At each end of a pressing head two legs hang down, and the foot you design joins them. It holds the adjustable screw that ends the downstroke by landing on the frame's side rail.

Take the rig's centre line as x = 0. The legs are 8 mm thick, with M4 tapped ends, at x 292, 14 mm in front of and behind the head's middle. The stop screw is M5 x 35 with a 12 mm plastic cap. It must land on the middle of the rail, x 290, midway between the legs, and be adjustable by 10 mm and lockable.

With the head down, the legs end 28 mm above the rail. A cover reaches out to x 278, and a control box stands from x 317. One foot may have to take 123 N if it lands first. Four feet a year, left and right alike.

The foot is a small bridge, loaded in its middle. It is milled from aluminium 6061-T6, 16 x 40 mm and 10 mm thick, then anodised. Its faces at x 284 and 300 leave 6 mm to the cover and 17 mm to the box.

Two 4.5 mm holes, 28 apart, take M4 screws from below into the legs. The M5 thread lies midway between them but 2 mm towards the rig's centre, so that the cap meets the middle of the rail. Turned end for end, the same foot fits the other side.

The 10 mm of thread is twice the screw's diameter, and leaves the underside free for a lock nut. At 123 N the moment is 123 x 28 / 4 = 861 N mm; with 11 mm of width beside the thread that is under 5 MPa. Outline, holes and thread are cut in one set-up, which keeps the 2 mm offset true.

The model, in OpenSCAD:

```openscad
// Stop foot. The origin is the middle of its underside, at the brief's x 292, and x points away from the rig's centre line.

$fn = 96;

CLEAR_4 = 4.5;
WIDTH = 600;
PROFILE = 20;
HALF = PROFILE / 2;
POST_X = WIDTH / 2 - HALF;
PILLAR_Y = 14;
LEG_X = 292;
FOOT = [16, 40, 10];
DEPTH_SCREW_AT = [POST_X - LEG_X, 0];
PAD_R = 2;
eps = 0.01;

module hole(d) {
    translate([0, 0, -eps])
        cylinder(d = d, h = FOOT[2] + 2 * eps);
}

module foot() {
    difference() {
        linear_extrude(FOOT[2])
            offset(r = PAD_R)
                offset(delta = -PAD_R)
                    square([FOOT[0], FOOT[1]], center = true);

        for (y = [-PILLAR_Y, PILLAR_Y])
            translate([0, y, 0])
                hole(CLEAR_4);

        translate(DEPTH_SCREW_AT)
            hole(5);
    }
}

foot();
```
